In a micro servo's gear train this gear idles on the output's 1.2 mm steel shaft, at up to about 520 rpm. It stands on a fixed pedestal of 1.7 mm radius, whose top is the datum; the output gear begins 2.3 mm above, and the case wall is 3.58 mm from the axis.

Both mates turn on one axis 4.35 mm away, with 25 degree flanks. The driver has 8 teeth of module 0.25, shifted +0.55 and thickened by 0.25 module, up to 0.75 mm high. The driven wheel has 20 teeth of module 0.3, shifted +0.04 and thinned by 0.25 module, from 1.0 to 2.05 mm. Backlash is 0.03 and 0.02 mm. A stall puts 4.5 N on the first mesh and 11 N on the second, in grease. Make 100,000 a year.

I estimate 70 to 90 MPa in the tooth roots at stall, more than the 65 MPa or so that acetal bears. Glass-filled nylon is good for about 110 MPa and can still be moulded, so I use that, with the stress to be tested.

The wheel has 26 teeth of module 0.25. It is 6.9 mm across and leaves 0.12 mm to the case wall. It is 0.75 mm thick, level with the top of its driver, and so stays 0.25 mm below the next wheel. On it stands a pinion of eight teeth, module 0.3, shifted +0.5 and thickened by 0.25 module for strong roots; 0.39 mm is left between these and the 1.22 mm bore.

The whole gear is 2.2 mm high, so it floats 0.1 mm under the output gear. Its gate well lies 2.2 mm from the axis and starts at 1.8 mm, outside the pedestal, which leaves the thrust face smooth.

The model, in FreeCAD:

```python
"""Third gear. Glass-filled nylon, since its pinion carries 11 N at stall."""

import math
import FreeCAD as App
import Part
from FreeCAD import Vector

LEAD_IN, FINE_LEAD_IN = 0.3, 0.1  # chamfers
WALL = 1.05
MOTOR_TOP = 11
BORE_PLAY = 0.02  # precision moulded: bores +0.02/0, and axes within 0.02, since one mould half forms all their seats
MESHES = [(0.2, 9, 26, 0.25, -0.25, 0.05, 0.04),
          (0.2, 9, 33, 0.5, -0.25, 0.25, 0.03),
          (0.25, 8, 26, 0.55, -0.12, 0.25, 0.03),
          (0.3, 8, 20, 0.5, 0.04, 0.25, 0.02),
          (0.3, 8, 20, 0.2, 0.34, 0, 0.03)]
PRESSURE_ANGLE = 25  # for thick roots on few teeth
ADDENDUM, DEDENDUM = 0.95, 1.15  # in modules
GEAR_GAP, END_FLOAT = 0.25, 0.1  # between wheels, and over each stack
FACE_1 = 0.55
FACE_2 = 0.75
FACE_3 = 1.05
LEVEL_1 = MOTOR_TOP + WALL
LEVEL_2 = LEVEL_1 + FACE_1 + GEAR_GAP
LEVEL_3 = LEVEL_2 + FACE_2 + GEAR_GAP
LEVEL_4 = LEVEL_3 + FACE_3 + GEAR_GAP
THRUST_D = 1.6
GATES = [(1.7, 0.5), (2.1, 0.5), (2.2, 0.5), (1.7, 0.9), (2, 0.7)]
GATE_WELL_DEPTH, GATE_WELL_MARGIN = 0.15, 0.15
POT_SHAFT_D = 1.2


def polar(radius, degrees):
    return Vector(radius * math.cos(math.radians(degrees)), radius * math.sin(math.radians(degrees)), 0)


def mouth(d, lead=LEAD_IN, way=-1):
    """The lead-in of a hole that starts at the origin and runs along Z, down or up."""
    return Part.makeCone(d / 2 + lead, d / 2, lead, Vector(0, 0, 0), Vector(0, 0, way))


def gear_outline(module, teeth, shift, gain, backlash, first_tooth):
    """Involute teeth with full-round roots that run tangent into both flanks; one tooth points along the angle first_tooth."""
    pressure = math.radians(PRESSURE_ANGLE)
    pitch_r = module * teeth / 2
    base_r, tip_r, root_r = pitch_r * math.cos(pressure), pitch_r + module * (ADDENDUM + shift), pitch_r - module * (DEDENDUM - shift)
    thickness = module * (math.pi / 2 + 2 * shift * math.tan(pressure) + gain) - backlash / 2

    def half_angle(r):
        roll = math.acos(min(base_r / r, 1))
        return math.degrees(thickness / (2 * pitch_r) + math.tan(pressure) - pressure - math.tan(roll) + roll)

    def half_gap(r):
        return math.pi / teeth - math.radians(half_angle(r))

    # The root's round meets the flank where this is radial, under the base circle, or else on the involute
    centre_r = root_r / (1 - math.sin(half_gap(base_r)))
    round_r = centre_r * math.cos(half_gap(base_r))
    if round_r > base_r:
        for _ in range(20):
            centre_r = root_r + base_r * half_gap(centre_r)
        round_r = math.hypot(base_r, math.sqrt(centre_r ** 2 - base_r ** 2) - (centre_r - root_r))
    foot_r, step = max(base_r, round_r), 360 / teeth
    radii, foot_angle = [foot_r, (foot_r + tip_r) / 2, tip_r], half_angle(foot_r)
    edges = []
    for middle in (first_tooth + k * step for k in range(teeth)):
        for side in (-1, 1):
            edges.append(Part.Arc(*[polar(r, middle + side * half_angle(r)) for r in radii]).toShape())
            if round_r < foot_r:
                edges.append(Part.LineSegment(*[polar(r, middle + side * foot_angle) for r in (round_r, foot_r)]).toShape())
        edges.append(Part.Arc(*[polar(tip_r, middle + side * half_angle(tip_r)) for side in (-1, 0, 1)]).toShape())
        edges.append(Part.Arc(polar(round_r, middle + foot_angle), polar(root_r, middle + step / 2), polar(round_r, middle + step - foot_angle)).toShape())
    return Part.Face(Part.Wire(Part.sortEdges(edges)[0]))


def pinion_outline(mesh, toward):
    module, teeth, _, shift, _, gain, backlash = MESHES[mesh]
    return gear_outline(module, teeth, shift, gain, backlash, toward)


def wheel_outline(mesh, toward):
    module, _, teeth, _, shift, gain, backlash = MESHES[mesh]
    return gear_outline(module, teeth, shift, -gain, backlash, toward + 180 / teeth)


def gate_well(mesh):
    """The recess round the gate in the back of a wheel."""
    radius, d = GATES[mesh]
    return Part.makeCylinder(d / 2 + GATE_WELL_MARGIN, GATE_WELL_DEPTH, Vector(radius, 0, 0))


number = 3
face = FACE_2
height = LEVEL_4 - END_FLOAT - LEVEL_2
axle_d = POT_SHAFT_D
wheel_toward = 0
pinion_toward = 0
collar = 0
pinion_first = False

gear = wheel_outline(number - 1, wheel_toward).extrude(Vector(0, 0, face))
gear = gear.fuse(pinion_outline(number, pinion_toward).extrude(Vector(0, 0, height - collar)))
if collar:
    gear = gear.fuse(Part.makeCylinder(THRUST_D / 2, height))
gear = gear.removeSplitter()
gear = gear.cut(Part.makeCylinder((axle_d + BORE_PLAY) / 2, height))
lead_in = mouth(axle_d + BORE_PLAY, FINE_LEAD_IN, way=-1 if pinion_first else 1)
gear = gear.cut(lead_in.translated(Vector(0, 0, height if pinion_first else 0)))
gear = gear.cut(gate_well(number - 1))

result = gear.removeSplitter()
Part.show(result)
```
